A warehouse robot reads one printed code on the floor and another under the rack above it. Two like cameras do this, back to back on the robot's turning axis. They need a support over an opening in the deck.

Sizes from the turning axis and the deck's top:

- opening: 90 mm lengthwise, 96 mm across;
- M5 threads in the deck at ±18 mm lengthwise and ±68 mm across;
- camera: 62 mm square body, 50 mm from its foot to the front of its lens, 190 g, held by two M4 screws at diagonal corners, 22 mm lengthwise and 38 mm across from its middle;
- lower lens 20 mm above the deck, upper lens no higher than 145 mm;
- beams stand 78.8 mm to either side, and a turning shaft comes within 50 mm behind.

Cameras must come out singly for cleaning. 2,000 a year.

The lower lens fixes the height: 20 mm plus the 50 mm camera puts the mounting face 70 mm above the deck. In 2 mm sheet the top is then at 72 mm, and the upper lens ends at 122 mm, inside its limit.

A strip bent to a hat does this in one piece of laser-cut galvanised steel. It is 70 mm wide, which leaves 15 mm to the shaft. The legs stand 108 mm apart over their outsides, beyond the opening, so they stay out of the lower camera's view and leave room for its ears. The feet end at 77 mm, just short of the beams.

The top has four holes for clinch nuts, two for each camera. Turned over, the lower camera uses the other diagonal, so each has its own screws and comes off alone. The foot holes are 6 mm for M5 screws, to allow for the bends' tolerance.

The part in FreeCAD (millimetres):

```python
"""Camera bridge."""

from math import hypot
import FreeCAD as App
import Part
from FreeCAD import Vector

BOTH = (1, -1)
GAP = 0.5
CLEAR = {3: 3.4, 4: 4.5, 5: 5.5, 6: 6.6, 8: 9, 12: 13.5}
BRIDGE = (108, 72, 23, 70, 2)
FOOT_FIX = 14
CAMERA_FIX = (22, 38)


def four(dx, dy):
    return [(a * dx, b * dy) for a in BOTH for b in BOTH]


def both_sides(points):
    return [(x, side * y) for side in BOTH for x, y in points]


BRIDGE_HOLES = four(18, BRIDGE[0] / 2 + FOOT_FIX)


def rounds(d, z0, z1, points):
    """Upright cylinders, one at each point."""
    return [Part.makeCylinder(d / 2, z1 - z0, Vector(x, y, z0)) for x, y in points]


def hat(size, top_holes, foot_xs):
    """A strip bent to a hat across y, standing on z = 0; inside radii equal its thickness."""
    span, height, foot, width, t = size
    y = span / 2
    half = [(y - t, height - t), (y - t, 0), (y + foot, 0), (y + foot, t), (y, t), (y, height)]
    section = half + [(-a, z) for a, z in half[::-1]]
    wire = Part.makePolygon([Vector(-width / 2, a, z) for a, z in section + section[:1]])
    bracket = Part.Face(wire).extrude(Vector(width, 0, 0))
    for radius, corners in ((t, (half[0], half[4])), (2 * t, (half[1], half[5]))):
        bends = []
        for e in bracket.Edges:
            c = e.CenterOfMass
            if abs(c.x) < 0.01 and any(hypot(abs(c.y) - a, c.z - z) < 0.01 for a, z in corners):
                bends.append(e)
        bracket = bracket.makeFillet(radius, bends)
    holes = rounds(CLEAR[5] + GAP, 0, t, both_sides([(x, y + FOOT_FIX) for x in foot_xs]))
    for d, points in top_holes:
        holes += rounds(d, height - t, height, points)
    return bracket.cut(holes)


CLINCH_HOLE = {3: 4.2, 4: 5.4, 5: 6.4}

result = hat(BRIDGE, [(CLINCH_HOLE[4], four(*CAMERA_FIX))], sorted({x for x, _ in BRIDGE_HOLES}))
Part.show(result)
```
